The sealing ring of our DN500 water valve is yours. It sits still in the body while the disc's rim slides into it. Datum: the centre of the seat's plane, x toward the pipe flange.

- Groove, formed by body and retainer: 498 mm outside. Beyond 488 mm diameter it runs from x = -8 to +8 mm; inside that, from -5 to +5 mm. It opens inward at 480 mm on the body's side and 482 mm on the retainer's, whose nose narrows to 475 mm at x = 8 mm.
- Rim: polished stainless, a sphere of 240 mm radius centred at x = -48 mm, so 470.3 mm across in the seat's plane.

It must hold 10 bar from either side, 11 bar on test, in clean water up to 50 °C. Its friction may take about 850 N m of the stem's torque. Crews change it from the flange face with the disc in place. Plan for 400 a year.

The ring must be held firmly at its root yet give way at its lip, so I make it a T in section. EPDM of 70 Shore A suits water at 50 °C, and moulding gives one unbroken ring that bends enough to go in past the disc.

The root is 17.2 mm wide for a 16 mm groove. The retainer therefore squeezes it by 1.2 mm, or 7 %, which seals the back and grips it. It is 4.5 mm thick in 5 mm of room, so the squeezed rubber has somewhere to go. The 10 mm web just fills its slot, which leaves the clamping to the root.

Inside the web the lip tapers to a tip rounded by 2.5 mm. Its bore is 467.7 mm, so the rim overlaps it by about 1.4 mm all round as moulded. The squeezed root pushes the lip inward by up to 0.5 mm more, which makes 1.9 mm. A tapered lip bends back under that, where a square one would have to be crushed. The torque it takes is still an estimate, to be measured early.

CAD program (CadQuery, mm):

```python
"""Seat. A T-section of 70 Shore A, drawn as moulded. The retainer squeezes only its root; the disc then presses the tapered lip back by 1.9, with 8 N on each millimetre, and 12 under 10 bar."""

import cadquery as cq

SEAT_BED_R = 249
SEAT_HOOK_R = 244
SEAT_WEB = 10
SEAT_ROOT, SEAT_SQUEEZE, SEAT_SWELL = 16, 1.2, 0.5
SEAT_LIP, SEAT_SHOULDERS = (-1, 232.8, 2.5), (239, 237)  # the lip's apex and its rounding; the radii where its back and front flanks begin


web, root, hook = SEAT_WEB / 2, SEAT_ROOT / 2, SEAT_HOOK_R + SEAT_SWELL
section = (
    cq.Sketch()
    .polygon([
        (-root, SEAT_BED_R),
        (root + SEAT_SQUEEZE, SEAT_BED_R),
        (root + SEAT_SQUEEZE, hook),
        (web, hook),
        (web, SEAT_SHOULDERS[1]),
        SEAT_LIP[:2],
        (-web, SEAT_SHOULDERS[0]),
        (-web, hook),
        (-root, hook),
        (-root, SEAT_BED_R),
    ])
    .vertices(">Y").fillet(1.5).reset()
    .vertices("<Y").fillet(SEAT_LIP[2]).reset()
    .vertices(cq.selectors.NearestToPointSelector((web, SEAT_SHOULDERS[1], 0))).fillet(1).reset()
    .vertices(cq.selectors.NearestToPointSelector((-web, SEAT_SHOULDERS[0], 0))).fillet(1).reset()
)

# half sections are (along, radius)
result = cq.Workplane("XY").placeSketch(section).revolve(360, (0, 0, 0), (1, 0, 0))
```
